Four joints in each robot need a turning ring that joins gear output, main bearing and next link: 400 a year. Zero is the front face of the joint's fixed housing; z runs outward.

The crossed roller bearing is 66 mm outside and lies from z 24 to 32; its outer ring turns with your part. A drive flange presses on that ring with a spigot 65.96 mm across. The flange's underside is at z 36, it is 4 mm thick, and it has eight 3.4 mm holes on a 73 mm circle. The next link slips over you with an 82 mm bore, narrows to 80.4 at z 19, and is held by six radial M3 screws at z 8, whose tips reach radius 36.3.

Fixed parts inside have a radius of 32 up to z 7.5 and 30 up to z 22. The joint gives 74 Nm at peak, and bending is 55 Nm.

Bearing seat and flange fit must run true to each other, so both are turned in one set-up, from 6061-T6 tube.

The seat is 66 mm with a 1.7 mm inward lip under the bearing. The ring's end is at z 35.85, so the flange stands 0.15 mm off it. The screws therefore clamp the bearing, not just the two rims. With 2.5 kN in each of eight M3 screws, the clamped faces hold 8 × 2.5 × 0.15 × 31.7 = 95 Nm, above the 74 peak. Their threads are 7 mm deep and have 2 mm of wall on either side.

Lower down the bore opens to 70.8 mm, which clears the fixed parts by at least 3.4. The wall there is 5.6 mm, tapped right through for the radial screws, whose tips stay 0.9 mm inside it. The ring starts at z 1. Outside, 81.96 mm fits the link, and the end beyond z 19 is 80 to pass its narrow part.

CAD program (CadQuery, mm):

```python
"""Large output ring. z runs outward from 14 behind the housing's front face, so heights here are the brief's plus 14."""

import cadquery as cq

FIT = 0.02  # comes off the radius of a spigot
BREAK = 0.3  # broken edge

band = 29
seat, neck, shoulder = 41, 40, 4
radial_screws, radial_at = 6, 7
carrier_top = 36
roller, roller_z = 33, 38
output_bore, output_top = 35.4, 50
plate = 4
rim_circle, rim_screws = 36.5, 8
screw, screw_length = 3, 10

NIP = 0.15  # the torque flange stands off the output ring by this, so that its screws clamp the bearing
PITCH = 0.5

ring_top = band / 2 - 0.5
low = band - ring_top
top = output_top - NIP

result = (
    cq.Workplane("XZ")
    .polyline([
        (output_bore, low),
        (seat - FIT, low),
        (seat - FIT, band + shoulder),
        (neck, band + shoulder),
        (neck, top),
        (roller, top),
        (roller, roller_z),
        (roller - 1.7, roller_z),
        (roller - 1.7, carrier_top + 0.5),
        (output_bore, carrier_top + 0.5),
    ])
    .close()
    .revolve(360, (0, 0, 0), (0, 1, 0))
)
result = result.edges("<Z or >Z").chamfer(BREAK)
result = result.edges(cq.selectors.RadiusNthSelector(-1)).edges(">Z").chamfer(BREAK)

# Blind tapped holes in the rim
depth = screw_length - plate + 1
drill = screw - PITCH
drilled = depth + 2 * PITCH
rim_hole = (
    cq.Workplane("XZ", origin=(rim_circle, 0, top))
    .polyline([
        (0, 0.5),
        (screw / 2, 0.5),
        (screw / 2, -depth),
        (drill / 2, -depth),
        (drill / 2, -drilled),
        (0, -drilled - 0.3 * drill),
    ])
    .close()
    .revolve(360, (0, 0, 0), (0, 1, 0))
)
for k in range(rim_screws):
    result = result.cut(rim_hole.rotate((0, 0, 0), (0, 0, 1), 360 * k / rim_screws))

# Radial tapped holes through the wall
radial_hole = (
    cq.Workplane("YZ", origin=(output_bore - 0.5, 0, band - radial_at))
    .circle(screw / 2)
    .extrude(seat - output_bore + 1)
)
for k in range(radial_screws):
    result = result.cut(radial_hole.rotate((0, 0, 0), (0, 0, 1), (180 + 360 * k) / radial_screws))
```
